A floor robot looks ahead with infrared distance sensors that stand between its two decks. This part carries one of them, facing forward.

- Decks: facing surfaces 50 mm apart, each 3 mm thick. Each has two slots, 6.3 x 3.2 mm, 38 mm apart and centred on the sensor.
- Sensor: 44.5 mm long, lying level midway between the decks, with two M3 holes 37 mm apart. Its plug leaves one long side and ends 14.5 mm from the line through the holes. The lead, three 1.2 mm cores, must turn back there and pass to the rear.
- The same part serves left and right. On one side the plug points down, on the other up.
- Load: the sensor's few grams, and knocks. Dry indoor use.
- 400 a year.

The load is trivial, so the plate only has to place the sensor and let its lead through. I laser-cut it from 3 mm 5052-H32, which fits the 3.2 mm deck slots, then tumble and anodise it.

The body is 46 wide and 49.7 high, 0.3 less than the gap, so the decks close on their pillars and not on this plate. Two 6 mm tabs at top and bottom, 38 apart, stand in the slots. Their corners are chamfered by 1 mm to find them. The decks trap the plate, so it needs no screws of its own, at the price of slight play.

The tabs are the same at both ends, so the plate can be turned over for the sensor whose plug points up. A notch 10 wide and 15 deep starts at the edge beside the plug. It reaches past the plug's end, and the lead turns back through it. There is a second pair of sensor holes 11 mm nearer the notched edge.

The model, in CadQuery:

```python
"""Side sensor plate."""

import cadquery as cq

SHEET = 3
M3_CLEAR = 3.4
END_PLAY = 0.3
CORNER_R = 1.5
TAB_W, TAB_LEAD = 6, 1  # chamfered corners help a tab to find its slot
PILLAR_LOW, PILLAR_HIGH = 15, 35
GAP = PILLAR_LOW + PILLAR_HIGH
SENSOR_PITCH = 37
PLATE_W, PLATE_H = 46, GAP - END_PLAY
SIDE_TABS = 38
SPARE_DROP, NOTCH_W, NOTCH_H = 11, 10, 15


def sensor_plate_blank(tab_pitch):
    tabs = (
        cq.Workplane("XY")
        .rarray(tab_pitch, 1, 2, 1)
        .rect(TAB_W, PLATE_H + 2 * SHEET)
        .extrude(SHEET)
        .edges("|Z")
        .chamfer(TAB_LEAD)
    )
    return cq.Workplane("XY").rect(PLATE_W, PLATE_H).extrude(SHEET).union(tabs)


notch = (
    cq.Workplane("XY")
    .center(0, -PLATE_H / 2)
    .rect(NOTCH_W, 2 * NOTCH_H)
    .extrude(SHEET)
    .edges("|Z")
    .fillet(CORNER_R)
)

plate = (
    sensor_plate_blank(SIDE_TABS)
    .faces(">Z")
    .workplane(origin=(0, -SPARE_DROP / 2, SHEET))
    .rarray(SENSOR_PITCH, SPARE_DROP, 2, 2)
    .hole(M3_CLEAR)
    .cut(notch)
)

result = plate
```
